A wall-mounted drive cabinet needs the top of its sealed compartment closed against hose jets (IP55), 2,000 times a year. Measured from the level top edges of the side walls and the back face of the compartment's rear wall, the walls are 330 mm apart over their outsides and their front edges lie 153.5 mm forward; the rear wall ends level with them. The front cover's foam gasket, 7 mm wide, must find a flat land from 4.75 to 11.75 mm below those edges, flush with the side walls' front rims, which lie 155 mm forward and begin 18.5 mm down. The gasket then turns down on to these rims. The side walls are galvanised; their upper front corners are rounded to 2 mm, and a bend relief 1.5 mm high and 3 mm deep opens each wall just above its rim.

Three walls end at one level and the gasket wants a flat face at right angles to them, so a single bend does both jobs. I laser cut the piece from 1.5 mm DC01 and bend a lip down at the front. Its face comes at 155 mm, flush with the rims.

The sheet is the full 330 mm wide and lies on top of the side walls' edges. The long seams are then outside corners, which a welder can reach and close tightly, once the side walls' zinc is ground back along them. The lip ends 18.2 mm below the datum, 0.3 mm short of the side rims, so the parts never fight at the corner and the weld fills the gap, together with the side wall's bend relief behind it. The gasket crosses this weld, so it is ground flush with the rims. The bend's outside radius is 3 mm. The flat land therefore starts 1.5 mm below the datum, well above the gasket.

Hands meet the cut edges, so they are brushed. Powder coat follows after welding, when it can cover the seams too.

The part in OpenSCAD (millimetres):

```openscad
// Roof, lying on its back: X to the right, Y up, Z forward as mounted.
// The origin is the middle of the top face's rear edge, 1.5 mm above the side walls' top edges.

$fn = 96;

WIDTH = 330;
HALF = WIDTH / 2;
SHEET = 1.5;  // every bend has an inside radius of one thickness
BOX_TOP = 830;
DUCT = 135;  // back face of the compartment's rear wall, as RIM is the front face of the side rims
RIM = 290;
END_LIP = 20;

// Quarter arc about a centre, from one angle to another.
function arc(centre, radius, from, to) =
    let (steps = $fn / 4)
    [for (i = [0:steps])
        let (angle = from + (to - from) * i / steps)
        centre + radius * [cos(angle), sin(angle)]];

// Section in (z, d), up and forward: the roof with its lip folded down at the front, flush with the side rims.
module section() {
    lip_end = BOX_TOP - END_LIP + 0.3;
    bend = [BOX_TOP - 2 * SHEET, RIM - 2 * SHEET];
    polygon(concat(
        [[BOX_TOP, DUCT]],
        arc(bend, 2 * SHEET, 0, 90),
        [[lip_end, RIM], [lip_end, RIM - SHEET]],
        arc(bend, SHEET, 90, 0),
        [[BOX_TOP - SHEET, DUCT]]
    ));
}

module roof() {
    translate([-HALF, -BOX_TOP, -DUCT])
        rotate([90, 0, 90])
            linear_extrude(height = WIDTH)
                section();
}

roof();
```
